Design the fixed panel above the service door at the back of a round kiosk. It closes the drum, lets warm air out and carries the staff's emergency stop. Heights are from the floor, angles from the front, anticlockwise as seen from above.

- It fills the gap between two side walls at 145° and 215°, radius 394 to 400 mm, flush with both.
- Below it, a door ends at 1,180 mm.
- Its top edge is flush with a rising top surface, from 1,319 mm at the sides to 1,448 mm in the middle.
- A curved backing strip lies behind it up to 1,225 mm, and bridges both side joints.
- The stop button has a 22 mm thread, a 38 mm head and a nut of 26 mm across flats. It sits at 157°, 1,255 mm high.
- Vents: at least 5,000 mm² free, too narrow for a finger.
- Ten a year, indoors, painted to match the walls.

The panel continues a 6 mm drum wall, so it is made the same way as any single curve in small numbers: bending plywood, cut to outline, glued on a form and painted. Its inside radius is 394 mm.

The lower edge is at 1,182 mm, which leaves the door a 2 mm gap. The side edges butt against the walls, and their lowest 43 mm are glued over the backing strip, since 6 mm edges alone make a weak joint. The top edge follows the rising surface.

The vents are 21 slots of 60 × 5 mm, in three columns and seven rows, centred 1,290 mm high. They open about 6,200 mm². A 5 mm slot stops a finger, and 10 mm of wood between the rows keeps the panel stiff.

The lowest slot is at 1,242 mm and so clears the backing strip. The stop button's 22.3 mm hole lies to one side of the vents, where its nut clears the strip as well.

The model, in build123d:

```python
"""Hood back."""

import math
from build123d import *

DRUM_R, WALL_T = 400, 6
LINING_R = DRUM_R - WALL_T
SEAM_Z = 906
SEAM_GAP = 2
RIM_Z = 994
RAMP_Y = -295
RAMP_R = 750
DOOR_A = 145
DOOR_TOP = 1180
STOP_BUTTON_A = 157
STOP_BUTTON_Z = 1255
STOP_BUTTON_D = 22
VENTS = (3, 7)
VENT_L = 60
VENT_W = 5
VENT_PITCH = (75, 15)
HOOD_VENT_Z = 1290
LOW = (Align.CENTER, Align.CENTER, Align.MIN)
Y = Vector(0, 1, 0)
Z = Vector(0, 0, 1)


def sin(a):
    return math.sin(math.radians(a))


def cos(a):
    return math.cos(math.radians(a))


def polar(r, a, z=0):
    return Vector(r * sin(a), -r * cos(a), z)


def ramp_z(y, depth=0):
    """The height of the counter's top at y, or of the layer so far under it."""
    return RIM_Z + RAMP_R - math.sqrt((RAMP_R + depth) ** 2 - max(y - RAMP_Y, 0) ** 2)


def under_ramp(depth=0):
    """The room under the counter's top, or under the layer so far below it."""
    reach = DRUM_R + 10
    with BuildPart() as room:
        with BuildSketch(Plane.YZ):
            with BuildLine():
                ThreePointArc(*[(y, ramp_z(y, depth)) for y in (RAMP_Y, 0, reach)])
                Polyline((reach, ramp_z(reach, depth)), (reach, SEAM_Z - 20), (-reach, SEAM_Z - 20), (-reach, RIM_Z - depth), (RAMP_Y, RIM_Z - depth))
            make_face()
        extrude(amount=reach, both=True)
    return room.part


def bent_face(radius, start, end, z0, z1, y=0):
    """Part of an upright cylinder, from one angle round to another."""
    arc = Edge.make_three_point_arc(*[polar(radius, a, z0) + Y * y for a in (start, (start + end) / 2, end)])
    return Face.extrude(arc, Z * (z1 - z0))


def thickened(face, t, way):
    """A bent sheet that grows from a face toward one side; its edges are square to it."""
    return Solid.thicken(face, t if face.normal_at().dot(way) > 0 else -t)


def radial(r, a, z, way=1):
    """A place on the drum with its z outward (or inward) and its y up."""
    return Plane(polar(r, a, z), x_dir=polar(way, a + 90), z_dir=polar(way, a)).location


def wall_holes(places, d):
    with Locations(*[radial(DRUM_R - 20, a, z) for a, z in places]):
        Cylinder(d / 2, 30, align=LOW, mode=Mode.SUBTRACT)


def vents(z):
    """The room that a field of slots takes in the drum's back."""
    with BuildPart() as slots:
        with BuildSketch(Plane(radial(DRUM_R - 30, 180, z))):
            with GridLocations(*VENT_PITCH, *VENTS):
                SlotOverall(VENT_L, VENT_W)
        extrude(amount=40)
    return slots.part


STOP_BUTTON_HOLE = ([(STOP_BUTTON_A, STOP_BUTTON_Z)], STOP_BUTTON_D + 0.3)  # IEC 60947-5-1, 22 mm
BUTT_A = 0.01  # half the glue line of a butt joint in the drum


def hood_face(start, end, z):
    return (bent_face(LINING_R, start + BUTT_A, end - BUTT_A, z + SEAM_GAP, ramp_z(DRUM_R) + 10) & under_ramp()).face()


face = hood_face(DOOR_A, 360 - DOOR_A, DOOR_TOP) - vents(HOOD_VENT_Z)
with BuildPart() as hood:
    add(thickened(face.face(), WALL_T, Y))
    wall_holes(*STOP_BUTTON_HOLE)

result = hood.part
```
